In a toggle-driven pin cutter, this link joins the centre bolt to one handle, and its working length sets the gap between the cutting edges.

All distances are from the centre bolt's axis. The bolt's shoulder is 10.96 mm in diameter. The link turns on it inside a fork 9.7 mm wide, whose floor is 10.7 mm away. The handle has a boss with a 10.2 mm hole and faces at 17 and 45.5 mm. Thin M10 × 1 nuts, 5 mm thick, clamp it from both sides. From that position the boss must be able to shift 2 mm nearer and 7 mm further out relative to the link's thread, as seen at the inner and outer nut respectively.

A heavy pin set deep in the jaws gives 7.5 kN of thrust, the hand's push included, up to 13° off the link's axis. One cut at the very nose gives about 13 kN, up to 22° off. It is steamed at 134 °C. Yearly need: 2,000.

I make it in one piece from 420 stainless bar: a lathe turns the shank and a ball-shaped end, two flats are milled, the eye is reamed, and after hardening the bore is ground.

The ball is 8.5 mm in radius, which clears the fork's floor by 2 mm. The flats leave 9.6 mm, so the fork stops the link from turning while a nut is set. The bore is 11 mm. The thrust presses the bolt toward the shank, where the metal is solid.

The neck is 9.4 mm, thin enough to lie between the cheeks, and the M10 × 1 thread begins 10 mm out. That leaves the inner nut 2 mm to back off. At 58.5 mm long, the shank keeps 7 mm beyond the outer nut.

For the deep pin, thrust and bending at the inner nut make 124 + 305 = about 430 MPa, or 610 with the boss fully out. The nose case makes about 1,100 MPa, or 1,600 with the boss fully out. That comes near or past yield, so heavy pins must be cut deep. The link can't prevent a cut at the nose, so I'm asking the jaws' designer to laser-mark a limit for heavy pins on both faces of each jaw: a line square to the cutting edge, 20 mm toward the nose from the bolt on which the jaw turns, measured along the edge. A heavy pin must lie wholly behind this line when the jaws grip it. The line only warns: a heavy pin cut beyond it can still bend or break the link.

The model, in CadQuery:

```python
"""Eye bolt. One half of the toggle: two nuts set its length, and with it the gap between the edges."""

from math import sqrt
import cadquery as cq

EYE_R = 8.5
JAW_T = 9.6
BORE = 11
STUD_M, STUD_L, STUD_CHAMFER = 10, 58.5, 0.7
STUD_PITCH, STUD_NECK_D, STUD_NECK_X = 1, 9.4, 10

r, neck = STUD_M / 2, STUD_NECK_D / 2
bolt = (
    cq.Workplane("XY")
    .moveTo(-EYE_R, 0)
    .threePointArc((0, EYE_R), (sqrt(EYE_R**2 - neck**2), neck))
    .lineTo(STUD_NECK_X - STUD_PITCH, neck)
    .lineTo(STUD_NECK_X, r)
    .lineTo(STUD_L - STUD_CHAMFER, r)
    .lineTo(STUD_L, r - STUD_CHAMFER)
    .lineTo(STUD_L, 0)
    .close()
    .revolve(360, (0, 0, 0), (1, 0, 0))
)
cheeks = (
    cq.Workplane("XZ")
    .pushPoints([(0, JAW_T), (0, -JAW_T)])
    .box(2 * EYE_R, JAW_T, 2 * EYE_R)
)
bore = cq.Workplane("XY").circle(BORE / 2).extrude(JAW_T, both=True)

result = bolt.cut(cheeks).cut(bore)
```
